In a mobile transport robot, a steel bridge over the rear casters helps to carry the deck on which the cargo cabinet stands. This part holds the deck up at one rear corner.

- Below: the bridge's flat top, 4.76 mm thick, with a 9 mm hole for an M8 screw from underneath. The nearest edge of this seat is 17 mm from the hole's axis.
- Above: the deck's underside, 113.65 mm higher and parallel, 6.35 mm thick, with a 9 mm hole on the same axis for an M8 screw from above.
- Load: up to 1,000 N downward, and 100 N sideways at the top when the robot stops.
- Indoor use, with vibration from floor seams.
- Needed: 60 a year.

Both neighbours offer one M8 hole on a common axis, so a plain round post with a thread in each end is enough. It is turned from 25 mm 6061-T6 bar, which stays inside the 34 mm that the bridge's edge allows.

The length, 113.65 mm, sets the deck's height, so both ends are faced on the lathe. The threads are 20 mm deep. An M8 × 20 screw then engages about 15 mm through the bridge and 13.6 mm through the deck, well over one diameter in aluminium. The middle stays solid.

The sideways 100 N bends the foot with 11.4 N m. On a 25 mm section with an 8 mm hole that is about 7.5 MPa, and the 1,000 N adds 2.3 MPa. Strength doesn't set the diameter; a broad, steady seat does. Both rims have a 0.5 mm chamfer.

The part in build123d (millimetres):

```python
"""Rear post."""

from build123d import *

T_DECK = 6.35
BASE_TOP = 335
REAR_BRIDGE_TOP = 215
POST_D = 25
PITCH = {3: 0.5, 4: 0.7, 5: 0.8, 6: 1, 8: 1.25, 16: 2}
BLIND = {3: 9, 4: 11, 5: 11, 6: 10, 8: 20}
DECK_LOW = BASE_TOP - T_DECK
UP = (0, 0, 1)
DOWN = (0, 0, -1)
LEFT = (1, 0, 0)
REAR = (0, 1, 0)
BELOW = (Align.CENTER, Align.CENTER, Align.MAX)


def at(x, y, z, way=UP):
    return Plane((x, y, z), x_dir=REAR if abs(way[0]) == 1 else LEFT, z_dir=way).location


def disc(d, z, mode=Mode.ADD):
    """A round body about the z axis, between two heights."""
    with Locations((0, 0, sum(z) / 2)):
        Cylinder(d / 2, abs(z[1] - z[0]), mode=mode)


def holes(places, d, depth):
    with Locations(*places):
        Cylinder(d / 2, depth, align=BELOW, mode=Mode.SUBTRACT)


def tapped(places, m):
    """Blind threads, drilled three pitches deeper."""
    holes(places, m, BLIND[m])
    holes(places, round(m - PITCH[m] + 0.01, 1), BLIND[m] + 3 * PITCH[m])


foot = REAR_BRIDGE_TOP

with BuildPart() as post:
    disc(POST_D, (0, DECK_LOW - foot))
    chamfer(post.edges().filter_by(GeomType.CIRCLE), 0.5)
    tapped([at(0, 0, 0, DOWN), at(0, 0, DECK_LOW - foot)], 8)

result = post.part
```
